- Purpose: carries a spring reel for truck lines and swings with it on an upright hinge.
- Datum: the hinge axis for distances out; the lower reel bolt for heights.
- Hinge: three tubes, 19 mm across and 27.5 mm long, are welded to this piece, with lower ends at -71, -5.7 and 59.6 mm. Two fixed tubes of the same size sit between them. Every tube has a bush in each end, with a flange 17.5 mm across and 2.4 mm thick. The arm rests on the fixed tubes' upper flanges and has 0.7 mm of play upward.
- Reel: two 3/8 in bolts, at 78 mm out, height 0, and 193 mm out, height 115 mm.
- Soft stop blocks on both faces, 12 to 32 mm out, heights 92 to 120 mm. They need an M4 clearance hole at 23 mm out, height 98.5 mm, and a hole for a 4 mm peg at 23.5 mm out, height 110 mm.
- Loads: 267 N hanging 222 mm out and 44 mm to one side; 150 N sideways at 222 mm with a block against its stop.
- Salt spray and road vibration.
- 3,000 a year.

The hanging load lies nearly in the plate's plane, where a flat plate is stiff, so the arm is a single laser-cut piece of 5 mm S355. Its lower edge runs at 45° from the lowest tube to the outer end, parallel to the line of the reel bolts.

The sideways drag sets the thickness. At 45 mm out the moment is 150 × 0.177 = 26.6 N m. About 97 mm of plate height remains there beside the window, so the mean bending stress is 26,600 / (97 × 5² / 6) = 66 MPa. The peak is at the top tube, next to the stop. A 2.4 mm radius there removes the sharp notch, but I still expect local yielding under the full drag.

The hinge edge stands 12 mm from the axis, 2.5 mm clear of the fixed tubes, with lands that reach in to the arm's own tubes. Two windows with 7 mm corners save about 0.25 kg. The reel holes are 10.3 mm, the block holes 5 mm.

CAD program (CadQuery, mm):

```python
"""Arm, drawn flat: the hinge axis is at x = 0, z = 2.5, out is -x, and y is the height from the lower reel bolt."""

import cadquery as cq

HINGE_BUSH = (9.65, 12.74, 12.7, 17.5, 2.4)  # pressed in on a sizing mandrel, which leaves the bore 9.62
PLATE_T = 5
KNUCKLE_D = 19
KNUCKLE_L = 27.5
HINGE_BOTTOM = -71
HINGE_FLOAT = 0.7
KNUCKLE_GAPS = [2 * HINGE_BUSH[4] + HINGE_FLOAT, 2 * HINGE_BUSH[4]] * 2  # the arm's tubes rest on the fixed tubes' upper flanges
KNUCKLE_Z = [HINGE_BOTTOM + i * KNUCKLE_L + sum(KNUCKLE_GAPS[:i]) for i in range(5)]
HINGE_TOP, LEAF_X, RELIEF_X, LAND_R = KNUCKLE_Z[-1] + KNUCKLE_L, 12, 17.5, 2.4
ARM_CORNERS = [(-LEAF_X, HINGE_BOTTOM), (-LEAF_X, 112), (-69, 136.5), (-196, 132), (-212.5, 115.5), (-26, HINGE_BOTTOM)]
ARM_WINDOWS = [[(-174, 110.5), (-120, 57), (-61.5, 116)], [(-38.5, 111), (-106, 43), (-82.5, 19.5), (-38.5, 19.5)]]
BLOCK_SCREW = (-23, 98.5)
BLOCK_PEG = (-23.5, 110)
PEG_D = 4
TILT = 45
BOLT_MID = (-135.5, 57.5)
BOLT_PITCH = 162
BOLT_HOLE = 10.3


def hinge_edge(side, knuckles):
    """Lands for a leaf's knuckles, and the reliefs that clear the bushes' flanges."""
    lands = (
        cq.Workplane("XY")
        .pushPoints([(side * (KNUCKLE_D + RELIEF_X * 2) / 4, z + KNUCKLE_L / 2) for z in knuckles])
        .rect(RELIEF_X - KNUCKLE_D / 2, KNUCKLE_L)
        .extrude(PLATE_T)
    )
    reliefs = cq.Workplane("XY")
    for z, gap in zip(KNUCKLE_Z[1:], KNUCKLE_GAPS):
        reliefs = reliefs.moveTo(0, z - gap / 2).slot2D(2 * RELIEF_X, gap).extrude(PLATE_T)
    return lands, reliefs


lands, reliefs = hinge_edge(-1, KNUCKLE_Z[::2])

arm = (
    cq.Workplane("XY")
    .polyline(ARM_CORNERS)
    .close()
    .extrude(PLATE_T)
    .edges("|Z and (not (>X and <Y))")
    .fillet(6)
    .union(lands)
    .edges(cq.selectors.NearestToPointSelector((-LEAF_X, HINGE_TOP, PLATE_T / 2)))
    .fillet(LAND_R)  # no notch where the top knuckle pulls on the leaf
    .cut(reliefs)
)

for corners in ARM_WINDOWS:
    window = cq.Workplane("XY").polyline(corners).close().extrude(PLATE_T).edges("|Z").fillet(7)
    arm = arm.cut(window)

bolts = (
    cq.Workplane("XY")
    .transformed(rotate=(0, 0, -TILT), offset=(*BOLT_MID, 0))
    .rarray(BOLT_PITCH, 1, 2, 1)
    .circle(BOLT_HOLE / 2)
    .extrude(PLATE_T)
)
screw = cq.Workplane("XY").moveTo(*BLOCK_SCREW).circle(PLATE_T / 2).extrude(PLATE_T)
peg = cq.Workplane("XY").moveTo(*BLOCK_PEG).circle(PEG_D / 2 + 0.5).extrude(PLATE_T)

result = arm.cut(bolts).cut(screw).cut(peg)
```
